This is the core of a combined electrode that dips into acid samples. Datum: the flat measuring face, z = 0, pointing down.

Two carbon rods (2.5 x 33) and a porous ceramic pin (2.2 x 22) end flush in that face. They must be sealed and insulated from each other. Leads run from the rods' upper ends to the top, dry.

A glass sleeve surrounds the upper part and holds salt solution, which must wet the pin's upper end. Its neck, 10.1 mm bore and 3 mm long, stands on the body at z = 15. The sleeve widens to 13.1 mm bore by z = 23 and ends at z = 104. An O-ring of 8.5 x 1 seals the neck. Resin fills the sleeve from z = 99 to 104 and must hold the body against pull and twist.

The part in the sample may be up to 15 mm across. It must not take up metals or release them. Annual need: 50.

Trace metals and acid point to PTFE, which is inert and insulates. Two of its habits shape the part: resin does not stick to it, and it is soft enough to grip pressed-in rods.

The body is turned in one piece, 106 mm long. The tip grows from 10.5 to 12 mm, and its shoulder at z = 15 carries the glass. The stem is 10 mm, with a 7 mm bore from the top down to z = 28. The rods reach 5 mm into this bore, so their leads stay dry.

The three holes lie on a 2 mm radius with at least 1 mm of PTFE between them. They are 0.08 mm smaller than rods and pin, which seals them. A notch 4 mm high at z = 19.5, just above the neck, exposes the pin's upper end to the solution.

The O-ring groove is 8.5 mm across, which squeezes the cord by a fifth in the neck. Near the top, a groove and a flat lock the stem in the resin against pull and twist.

CAD program (build123d, mm):

```python
"""Electrode body. Tip and hollow stem in one; working and auxiliary electrodes and the reference's junction end in its flat face."""

import math
from build123d import *

MOUTH = 0.3
TIP_D = 10.5
TIP_TOP_D = 12
TIP_L = 15
STEM_D, STEM_TOP = 10, 106
STEM_BORE, STEM_DEEP = 7, 78  # for the cores
KEY_D, KEY_Z, KEY_L, KEY_FLAT, KEY_FLAT_Z = 9, 100.5, 2, 4.3, 99.5  # a groove and a flat key the stem in the resin
SEAL_D = 8.5
SEAL_GROOVE = 1.3
SEAL_Z = 16.5
STEM_GROOVES = [(KEY_D, KEY_Z, KEY_L), (SEAL_D, SEAL_Z - SEAL_GROOVE / 2, SEAL_GROOVE)]
FACE_R = 2  # the circle of the two carbon rods and the junction
CARBON_SEAT = 2.42
JUNCTION_SEAT = 2.12
NOTCH_Z = 19.5
NOTCH_W = 4
STEM_NOTCHES = [(FACE_R, NOTCH_Z), (KEY_FLAT, KEY_FLAT_Z)]
ON = (Align.CENTER, Align.CENTER, Align.MIN)
CUT = Mode.SUBTRACT
DOWN = (0, 0, -1)
REAR = (0, 1, 0)
RIGHT = (1, 0, 0)


def facing(way, x, y, z):
    """A place whose z axis points along way."""
    return Plane((x, y, z), x_dir=REAR if way[0] else RIGHT, z_dir=way).location


def polar(radius, count, start=0):
    turns = [math.radians(start + 360 * k / count) for k in range(count)]
    return [(radius * math.cos(t), radius * math.sin(t)) for t in turns]


def turned(*outline):
    """A body of revolution about z through (radius, z) corners."""
    with BuildPart() as body:
        with BuildSketch(Plane.XZ):
            Polygon(*outline, align=None)
        revolve()
    return body.part


def drilled(d, depth):
    """The room of a blind hole with its drill point, from z = 0 down."""
    return turned((0, 0), (d / 2, 0), (d / 2, -depth), (0, -depth - 0.3 * d))


CARBONS = polar(FACE_R, 3, -90)[1:]


def rod(d, length, bore=0):
    with BuildPart() as piece:
        Cylinder(d / 2, length, align=ON)
        if bore:
            Hole(bore / 2)
    return piece.part


with BuildPart() as body:
    add(turned((0, 0), (TIP_D / 2 - MOUTH, 0), (TIP_D / 2, MOUTH), (TIP_TOP_D / 2, TIP_L), (STEM_D / 2, TIP_L), (STEM_D / 2, STEM_TOP - MOUTH), (STEM_D / 2 - MOUTH, STEM_TOP), (0, STEM_TOP)))
    with Locations((0, 0, STEM_TOP)):
        add(drilled(STEM_BORE, STEM_DEEP), mode=CUT)
    for d, z, length in STEM_GROOVES:
        with Locations((0, 0, z)):
            add(rod(TIP_TOP_D, length, d), mode=CUT)
    with Locations(*CARBONS):
        Hole(CARBON_SEAT / 2)
    with Locations(facing(DOWN, 0, -FACE_R, 0)):
        add(drilled(JUNCTION_SEAT, NOTCH_Z + NOTCH_W), mode=CUT)
    with Locations(*[(0, -floor, z) for floor, z in STEM_NOTCHES]):
        Box(STEM_D, STEM_D, NOTCH_W, align=(Align.CENTER, Align.MAX, Align.MIN), mode=CUT)

result = body.part
```
